The housing ties a solenoid to a vacuum valve's body and guides the valve's stem. It sees only air. Stations run from the body's top face, in mm.

- **0 to 3:** a steel ring, 33.9 across with a 16 bore, lies on the body. Four M3 x 30 screws on a 31.5 square, with 6 mm washers, must clamp it.
- **1:** the closing spring, 11.6 outside, pushes here with up to 57 N. A 10 x 8 stem bush, 8 long, starts here too.
- **10 to 16:** a 27 disc on the stem sweeps this space.
- **16.5 to 69.5:** solenoid iron, 31.9 across, keyed by a 2.5 pin at 66, from the back. An M33 x 0.75 ring, 4.5 thick, clamps it with 4.5 kN against landing blows estimated at 3.8 kN.
- **Back:** a driver box takes two M3 screws at 6.5, 10.5 either side of centre.

Air must pass between bellows and solenoid. The valve runs on 240 V mains, and this part carries earth from the iron, through the pin and the M33 ring, to the steel ring and the body. Width limit 50. We build 2,000 a year for five years.

No vacuum reaches this part, so a casting's pores do no harm. Cut from 38 square bar, 107 cm³ would shrink to about 30. Over 10,000 pieces that favours a die casting in A380, with only fits, seats, threads, holes and the outside of the barrel's thinner end machined. It is powder coated with the fits, seats, threads and holes masked, since a coat there would clog the threads and break the earth path.

- **Web:** the die cores the part from both ends to a 4.5 web. Web and hub together hold the bush over its full 8 and seat the spring. A 2 mm hole lets the bellows breathe.
- **Body joint:** the recess for the steel ring is 2.9 deep. The housing therefore stands 0.1 off the body, and the screws clamp the ring.
- **Barrel:** 37.5 across at its foot, which leaves 0.5 beside the screw washers.
- **Thread:** the wall there is (35.5 - 33) / 2 = 1.25 thick, or 134 mm². The preload gives 4,500 / 134 = 34 MPa.
- **Draft:** 0.5° outside, so the casting leaves the die.

CAD program (OpenSCAD, mm):

```openscad
// Housing. Z starts at the crossing of the valve's port axes, so the brief's station 0 is at Z = 18.5 (JOINT_Z); +Y is the back.

$fn = 96;

BLOCK = 38;
JOINT_Z = 18.5;
BOLT_PITCH = 31.5;
BOLT_D = 3;
BOLT_CLEAR = 3.4;
STROKE = 3;
REGISTER_D = 34;
TOP_RING_T = 3;
NIP = 0.1;
BUSH_D = 10;
LEAD_IN = 0.7;
LEAD_IN_ANGLE = 15;
SPRING_SEAT_D = 12.2;
SPRING_Z = 19.5;
BARREL_Z = 41;
BARREL_D = 37.5;
STEP_Z = 71;
WAIST_D = 35.5;
CORNER_R = 0.8;
CAST_DRAFT = 0.5;  // on the square base and the barrel
WEB_Z = 23;
WEB_T = 4.5;
VENT_D = 2;
VENT_R = 10.5;
POCKET_D = 29.5;
HUB_D = 15.5;
CORE_DRAFT = 4;
END_Z = 93;
CAN_D = 32;  // the solenoid's bore
CAN_DRAFT = 1.2;
LOCK_D = 33;
LOCK_THREAD_L = 5.5;
LOCK_RELIEF = 1.5;
KEY_Z = 84.5;
KEY_D = 2.5;
ARMATURE_Z = 28.5;
STRIKER_T = 3;
BUFFER_T = 1.5;
BUFFER_SEAT = 1;
BOX_SCREWS = [[25, -10.5], [25, 10.5]];  // z, x
BOX_TAP_L = 6;
EDGE = 0.3;
eps = 0.01;

function lean(length, angle) = length * tan(angle);

HOUSING_Z = JOINT_Z + NIP;
BUFFER_Z = ARMATURE_Z + STRIKER_T + STROKE;
SHOULDER_Z = BUFFER_Z + BUFFER_T - BUFFER_SEAT;
PAD_Y = BLOCK / 2 - lean(BOX_SCREWS[0][0] - HOUSING_Z, CAST_DRAFT);
BOLTS = [for (p = [[1, 1], [-1, 1], [-1, -1], [1, -1]]) p * BOLT_PITCH / 2];

// A round boss or hole along Z, d across at z0; with draft it narrows toward z1.
module disc(d, z0, z1, draft = 0) {
    length = abs(z1 - z0);
    translate([0, 0, z0])
        mirror([0, 0, z1 < z0 ? 1 : 0])
            cylinder(h = length, d1 = d, d2 = d - 2 * lean(length, draft));
}

module round_corners(r) {
    offset(r = r) offset(delta = -r) children();
}

// The square base, drafted from the joint up to the barrel.
module base() {
    h = BARREL_Z - HOUSING_Z;
    c = BLOCK / 2 - CORNER_R;
    hull()
        for (x = [-c, c], y = [-c, c])
            translate([x, y, HOUSING_Z])
                cylinder(h = h, r1 = CORNER_R, r2 = CORNER_R - lean(h, CAST_DRAFT));
}

// The pocket round the hub, with the register at its mouth.
module pocket() {
    z0 = HOUSING_Z - 2 * CORNER_R;
    dz = WEB_Z - z0;
    hub_r = HUB_D / 2;
    pocket_r = POCKET_D / 2 - lean(WEB_Z - HOUSING_Z, CORE_DRAFT);
    register_x = hub_r + CORNER_R;
    rotate_extrude() {
        round_corners(CORNER_R)
            polygon([
                [hub_r - lean(dz, CORE_DRAFT), z0],
                [pocket_r + lean(dz, CORE_DRAFT), z0],
                [pocket_r, WEB_Z],
                [hub_r, WEB_Z]
            ]);
        translate([register_x, z0])
            square([REGISTER_D / 2 - register_x, JOINT_Z + TOP_RING_T - z0]);
    }
}

// The cored bore above the web.
module can_core() {
    floor_z = WEB_Z + WEB_T;
    top_r = (CAN_D - EDGE) / 2;
    floor_r = top_r - lean(END_Z - floor_z, CAN_DRAFT);
    rotate_extrude()
        intersection() {
            round_corners(CORNER_R)
                polygon([
                    [-floor_r, floor_z], [floor_r, floor_z],
                    [top_r, END_Z], [-top_r, END_Z]
                ]);
            translate([0, WEB_Z]) square([BLOCK, END_Z]);
        }
}

difference() {
    union() {
        base();
        disc(BARREL_D, BARREL_Z - eps, STEP_Z, draft = CAST_DRAFT);
        disc(WAIST_D, STEP_Z - eps, END_Z);
    }

    // The die-cast form, cored from both ends to a web.
    pocket();
    can_core();

    disc(SPRING_SEAT_D, HOUSING_Z - eps, SPRING_Z);
    disc(BUSH_D, SPRING_Z - eps, SHOULDER_Z);
    disc(BUSH_D, SPRING_Z + LEAD_IN, SPRING_Z - eps, draft = -LEAD_IN_ANGLE);
    disc(CAN_D, SHOULDER_Z, END_Z + eps);
    disc(LOCK_D, END_Z - LOCK_THREAD_L - LOCK_RELIEF, END_Z + eps);

    for (p = BOLTS)
        translate(p) disc(BOLT_CLEAR, HOUSING_Z - eps, BARREL_Z + eps);

    translate([0, VENT_R]) disc(VENT_D, WEB_Z - eps, SHOULDER_Z);

    translate([0, 0, KEY_Z])
        rotate([-90, 0, 0])
            cylinder(h = WAIST_D, d = KEY_D);

    for (s = BOX_SCREWS)
        translate([s[1], PAD_Y - BOX_TAP_L, s[0]])
            rotate([-90, 0, 0])
                cylinder(h = BLOCK, d = BOLT_D);
}
```
